The same small gear sits on four motors in each robot, two for the wheels and two for the side brushes. That makes 240,000 a year, so it must be cheap and go on with one push.

Heights are from the motor's mounting face.
- Shaft: 2 mm, 7 long, with a flat 0.3 deep from height 2.4 up. The motor's boss is 1.6 high.
- Mating gear: acetal, module 0.5, 48 teeth, 20°, profile shift −0.3, between heights 3 and 6, its axis 15 mm away. The ratio is 4 to 1.
- A post on the gear case's cover ends at height 7, over the pinion.
- Screw heads leave a radius of 5.7 free.

It turns at up to 5,100 rpm. The highest torque is 9 mN m, for moments. It runs in silicone grease.

Four to one against 48 teeth means 12 teeth. At 20° a 12-tooth gear is undercut unless its profile is shifted by about 0.30. I shift it by +0.3, which also balances the wheel's −0.3, so the centres stay at 15. The root is then 5.05 across and leaves 1.5 of plastic round the shaft.

The gear is 4 long, from 2.4 to 6.4, so it covers the mating face with about half a millimetre to spare at each end and stays under the post.

At 9 mN m the tooth force is 9 / 3 = 3 N, about 7 MPa at the root over the 3 mm face. Moulded nylon 6 carries that, and against acetal it wears less than acetal on itself.

The bore is D-shaped and 0.04 under the shaft, so it is pressed on and the flat carries the torque. A small chamfer at the motor's end starts it.

CAD program (FreeCAD, mm):

```python
"""Motor pinion."""

import math
import FreeCAD as App
import Part
from FreeCAD import Vector

PINION = (0.5, 12, 0.3)
BACKLASH = 0.2


def polar(r, angle):
    return r * math.cos(math.radians(angle)), r * math.sin(math.radians(angle))


def path(*points):
    """A closed outline of lines; a pair of points is an arc through the first to the second."""
    edges, here = [], points[0]
    for p in (*points[1:], points[0]):
        if isinstance(p[0], tuple):
            middle, p = p
            edges.append(Part.Arc(Vector(*here), Vector(*middle), Vector(*p)).toShape())
        elif math.dist(here, p) > 1e-6:
            edges.append(Part.makeLine(Vector(*here), Vector(*p)))
        here = p
    return Part.Face(Part.Wire(edges))


def plate(face, z0, z1):
    return face.translated(Vector(0, 0, z0)).extrude(Vector(0, 0, z1 - z0))


def lead_in(x, y, z, d, way, size=0.4):
    """The chamfer at the mouth of a hole that opens up (way = 1) or down (-1)."""
    return Part.makeCone(d / 2 + size, d / 2 - 0.1, size + 0.1, Vector(x, y, z), Vector(0, 0, -way))


def teeth(gear):
    """An involute outline at 20 degrees, with a tooth on +x."""
    m, z, shift = gear
    pitch, press = m * z / 2, math.radians(20)
    base, tip, root = pitch * math.cos(press), pitch + m * (1 + shift), pitch - m * (1.25 - shift)
    low = base if base > root + 0.1 else root

    def involute(a):
        return math.tan(a) - a

    def half(r):
        return math.degrees((math.pi / 2 + 2 * shift * math.tan(press) - BACKLASH / 2) / z
                            + involute(press) - involute(math.acos(min(base / r, 1))))

    points = []
    for k in range(z):
        def at(r, side):
            return polar(r, 360 * k / z + side * half(r))

        points += [at(root, -1), at(low, -1), (at((low + tip) / 2, -1), at(tip, -1)),
                   at(tip, 1), (at((low + tip) / 2, 1), at(low, 1)), at(root, 1)]
    return path(*points)


def d_section(d, flat):
    half = math.sqrt(d * d / 4 - flat * flat)
    return path((half, flat), (-half, flat), ((0, -d / 2), (half, flat)))


shaft = 2

gear = plate(teeth(PINION), 2.4, 6.4)
gear = gear.cut(plate(d_section(shaft - 0.04, shaft / 2 - 0.32), 0, 8))
gear = gear.cut(lead_in(0, 0, 2.4, shaft, -1, 0.25))

result = gear
Part.show(result)
```
